- Closes the hand hole in a robot's turret, through which the cables are led, and carries the outlet of an air conduit.
- Datum: the hole's centre. The hole is 72 mm long and 64 mm high, with 10 mm corners.
- The milled face round it is 104 x 96 mm, with four M5 threads at ±41 mm along and ±37 mm up. A flat gasket lies between.
- Conduit: 34 mm across, leaving square to the face at the centre. Its rubber grommet seals in a 40 mm hole and has a collar 4 mm long to sit in the wall.
- A split outlet clamps over the grommet, with two M5 screws at ±31 mm along. They reach 4 mm past its flange; there is no access for nuts behind. They are set with sealing threadlocker, which shuts threads that go right through.
- The conduit tugs as the arm moves. Hose-proof to IP65.
- Needed: 400 a year.

This is a flat cover that must also hold threads and a grommet, and 4 mm plate suits all three. The grommet's collar is 4 mm long and fills the hole's full depth. An M5 thread gets five turns, and the outlet's screws end flush with the back, clear of the cables.

The plate is 96 x 88 mm with 8 mm corners. It laps the hand hole by 12 mm all round, which gives the gasket a continuous band, and stays inside the milled face. The four fixing holes are 5.5 mm; the centre hole is 40 mm.

S235 is laser-cut in one pass with all its holes, and only the two M5 are tapped afterwards. No bend or weld is needed. It is tumbled and powder-coated against damp.

The part in build123d (millimetres):

```python
"""Hatch. It lies flat, with the hand hole's centre at x = y = 0: x runs along, y up the turret, and z = 0 is the side on the gasket. HATCH_AT is that centre in the turret's own frame."""

import math
from typing import NamedTuple
from build123d import *

FRONT = (1, 0, 0)
REAR = (-1, 0, 0)
NEAR = (0, 1, 0)
FAR = (0, -1, 0)
UP = (0, 0, 1)
STOCK = 3  # on the machined faces of castings
LEAD_IN = 0.8
BREAK = 0.5  # chamfer of turned edges
RING_SQUEEZED = 0.78
PITCH = {3: 0.5, 4: 0.7, 5: 0.8, 6: 1, 8: 1.25, 10: 1.5, 12: 1.75, 16: 2}
CLEAR = {3: 3.4, 4: 4.5, 5: 5.5, 6: 6.6, 8: 9, 10: 11, 12: 13.5, 16: 18}


def plane(at, way):
    """The plane through at that looks along way."""
    return Plane(at, x_dir=NEAR if way[0] and not way[1] else FRONT, z_dir=way)


def on(at, way, turn=0):
    return plane(at, way).location * Rot(0, 0, turn)


def step(at, way, far):
    return tuple(a + w * far for a, w in zip(at, way))


def polar(r, angle):
    return r * math.cos(math.radians(angle)), r * math.sin(math.radians(angle))


def spots(at, way, places):
    return [tuple(plane(at, way).from_local_coords(p)) for p in places]


def grid(at, way, xs, ys):
    return spots(at, way, [(x, y) for x in xs for y in ys])


def hull(circles, grow=0.0):
    """The outline stretched round circles (x, y, r), listed anticlockwise."""
    circles = [(x, y, r + grow) for x, y, r in circles]
    if len(circles) == 1:
        return Face(Wire.make_circle(circles[0][2], Plane(circles[0][:2])))
    pairs = list(zip(circles, circles[1:] + circles[:1]))
    normals = [math.degrees(math.atan2(b[1] - a[1], b[0] - a[0]) - math.acos((a[2] - b[2]) / math.dist(a[:2], b[:2]))) for a, b in pairs]
    rim = lambda c, angle: Vector(c[:2]) + Vector(polar(c[2], angle))
    edges = []
    for (a, b), first, last in zip(pairs, normals, normals[1:] + normals[:1]):
        edges.append(Edge.make_line(rim(a, first), rim(b, first)))
        edges.append(Edge.make_three_point_arc(rim(b, first), rim(b, first + (last - first) % 360 / 2), rim(b, last)))
    return Face(Wire(edges))


def oblong(x, y, length, width, r):
    """The corner circles of a rounded rectangle."""
    return [(x + i * (length / 2 - r), y + j * (width / 2 - r), r) for i, j in ((1, 1), (-1, 1), (-1, -1), (1, -1))]


def spun(at, way, points):
    """The solid of a half section (r, along)."""
    section = Face(Wire.make_polygon([(r, 0, z) for r, z in points]))
    return plane(at, way) * Solid.revolve(section, 360, Axis.Z)


class Facing(NamedTuple):
    """A flat face that is milled right across."""
    name: str
    at: tuple
    way: tuple
    size: tuple
    high: float = STOCK + 3


class Seat(NamedTuple):
    """A milled bore or pocket with its floor at at. size, cored: a diameter, or (length, width, corner). A fit has a lead-in; a spigot stands in its middle."""
    name: str
    at: tuple
    way: tuple
    size: float | tuple
    high: float
    cored: float | tuple = 0
    fit: bool = False
    spigot: float = 0
    lead_in: bool = True


class Undercut(NamedTuple):
    """Round recesses behind an edge, from points up by high. The cutter comes in from entries."""
    name: str
    points: list
    way: tuple
    d: float
    high: float
    entries: list


class Seal(NamedTuple):
    """The room of an O-ring under the face at at. The ring lies on its inner wall, is squeezed by 22% and fills 72%."""
    name: str
    at: tuple
    way: tuple
    bore: float
    cord: float

    @property
    def deep(self):
        return round(RING_SQUEEZED * self.cord, 2)

    @property
    def walls(self):
        return self.bore / 2, self.bore / 2 + 1.4 * self.cord

    @property
    def place(self):
        return on(step(self.at, self.way, -self.deep / 2), self.way)


class BackChamfer(NamedTuple):
    """The lead-in at a bore's far mouth, which is cut through the bore."""
    name: str
    at: tuple
    way: tuple
    d: float


class Holes(NamedTuple):
    """Holes from points into the piece. kind: "drill", "ream" or "tap" (d is then the thread, deep its length). over: cast metal above the mouth. point: it ends in the drill's point."""
    name: str
    points: list
    way: tuple
    d: float
    deep: float
    kind: str = "drill"
    through: bool = False
    over: float = 0
    point: bool = False

    def screws(self, lift=0.0):
        return [on(step(p, self.way, lift), self.way) for p in self.points]


def tapped(name, points, way, m, deep=None, through=False, over=0):
    return Holes(name, points, way, m, deep or 2 * m, "tap", through, over)


def tap_drill(m):
    return round(m - PITCH[m], 1)


def drilled_depth(holes):
    return holes.deep + 2.5 * PITCH[holes.d]


def cutters(cut):
    """The metal that one machined feature takes away."""
    if isinstance(cut, Facing):
        return [plane(cut.at, cut.way) * Pos(-cut.size[0] / 2, -cut.size[1] / 2) * Solid.make_box(*cut.size, cut.high)]
    if isinstance(cut, Undercut):
        return [Solid.make_cylinder(cut.d / 2, cut.high, plane(p, cut.way)) for p in cut.points]
    if isinstance(cut, Seal):
        inner, outer = cut.walls
        return [spun(cut.at, cut.way, [(inner, -cut.deep), (outer, -cut.deep), (outer, BREAK), (inner, BREAK)])]
    if isinstance(cut, BackChamfer):
        return [spun(cut.at, cut.way, [(0, LEAD_IN), (cut.d / 2, LEAD_IN), (cut.d / 2 + LEAD_IN + STOCK, -STOCK), (0, -STOCK)])]
    if isinstance(cut, Seat) and isinstance(cut.size, tuple):
        return [plane(cut.at, cut.way) * Solid.extrude(hull(oblong(0, 0, *cut.size)), (0, 0, cut.high))]
    if isinstance(cut, Seat):
        r, inner = cut.size / 2, cut.spigot / 2
        mouth = [(r, cut.high - LEAD_IN), (r + LEAD_IN, cut.high)] if cut.fit and cut.lead_in else [(r, cut.high)]
        nose = [(inner - BREAK, cut.high), (inner, cut.high - BREAK)] if inner else [(0, cut.high)]
        return [spun(cut.at, cut.way, [(inner, 0), (r, 0), *mouth, *nose])]
    half = [(0, cut.over), (cut.d / 2, cut.over), (cut.d / 2, -cut.deep - 0.5 * cut.through)]
    if cut.kind == "tap" and not cut.through:
        half += [(tap_drill(cut.d) / 2, -cut.deep), (tap_drill(cut.d) / 2, -drilled_depth(cut))]
    return [spun(p, cut.way, half + [(0, half[-1][1] - 0.3 * cut.d * cut.point)]) for p in cut.points]


def machine(*work):
    """Takes the faces and seats off the piece in hand, and then its holes."""
    for name in dict.fromkeys(cut.name for cut in work if not isinstance(cut, Holes)):
        add([solid for cut in work if cut.name == name and not isinstance(cut, Holes) for solid in cutters(cut)], mode=Mode.SUBTRACT)
    if holes := [solid for cut in work if isinstance(cut, Holes) for solid in cutters(cut)]:
        add(holes, mode=Mode.SUBTRACT)


class Leaf(NamedTuple):
    """A flat of sheet: corners (x, y) or (x, y, radius), holes (x, y, d) or (x, y, length, width, corner), and the flanges bent from it."""
    corners: list
    holes: list = ()
    flanges: list = ()


class Sheet(NamedTuple):
    thick: float
    bend: float
    leaf: Leaf
    edge: float = 0  # the break of its flanges' cut edges


def oblong_corners(x0, y0, x1, y1, r=0, top=None):
    return [(x0, y0, r), (x1, y0, r), (x1, y1, r if top is None else top), (x0, y1, r if top is None else top)]


def flat(leaf):
    with BuildSketch() as face:
        Polygon(*(c[:2] for c in leaf.corners), align=None)
        for x, y, r in (c for c in leaf.corners if len(c) > 2 and c[2]):
            fillet(face.vertices().sort_by_distance((x, y, 0))[0], r)
        for x, y, *size in leaf.holes:
            with Locations((x, y)):
                RectangleRounded(*size, mode=Mode.SUBTRACT) if len(size) > 1 else Circle(size[0] / 2, mode=Mode.SUBTRACT)
    return face.sketch.face()


def fold(sheet, leaf=None, place=Location()):
    """Adds a leaf, its bends and its flanges."""
    leaf = leaf or sheet.leaf
    plate = extrude(flat(leaf), sheet.thick, dir=UP, mode=Mode.PRIVATE).solid()
    if sheet.edge and leaf is not sheet.leaf:
        bends = [0] + [flange.a[1] for flange in leaf.flanges]
        plate = plate.chamfer(sheet.edge, None, [e for face in plate.faces().filter_by(Plane.XY) for e in face.outer_wire().edges() if all(abs(e.center().Y - y) > 0.01 for y in bends)])
    add(place * plate)
    for flange in leaf.flanges:
        centre = sheet.thick + sheet.bend if flange.angle > 0 else -sheet.bend
        end = Face(Wire.make_polygon([(0, 0, 0), (flange.width, 0, 0), (flange.width, 0, sheet.thick), (0, 0, sheet.thick)]))
        add(place * flange.root * Solid.revolve(end, abs(flange.angle), Axis((0, 0, centre), FRONT if flange.angle > 0 else REAR)))
        fold(sheet, flange.leaf, place * flange.root * Pos(0, 0, centre) * Rot(flange.angle, 0, 0) * Pos(0, 0, -centre))


HATCH_AT = (4, -75, 350)
HATCH_SIZE = (96, 88)
HATCH_THICK = 4
OUTLET_BORE = 40
OUTLET_HOLES = (-31, 31)
HATCH_THREADS = tapped("hatch", grid(HATCH_AT, FAR, (-41, 41), (-37, 37)), FAR, 5, 7)


def holes_of(pattern, at, way, d):
    """A pattern's places in the flat of the plate that covers it."""
    return [(round(p.X, 3), round(p.Y, 3), d) for p in (plane(at, way).to_local_coords(Vector(p)) for p in pattern.points)]


HATCH_EDGE, HATCH_HOLES = oblong_corners(*(k * size / 2 for k in (-1, 1) for size in HATCH_SIZE), 8), holes_of(HATCH_THREADS, HATCH_AT, FAR, CLEAR[5])
HATCH = Sheet(HATCH_THICK, 0, Leaf(HATCH_EDGE, HATCH_HOLES + [(0, 0, OUTLET_BORE)]))
SUPPLY_THREADS = tapped("conduit outlet", grid((0, 0, HATCH_THICK), UP, OUTLET_HOLES, (0,)), UP, 5, HATCH_THICK, through=True)
sheet = HATCH
work = [SUPPLY_THREADS]

with BuildPart() as piece:
    fold(sheet)
    machine(*work)

result = piece.part
```
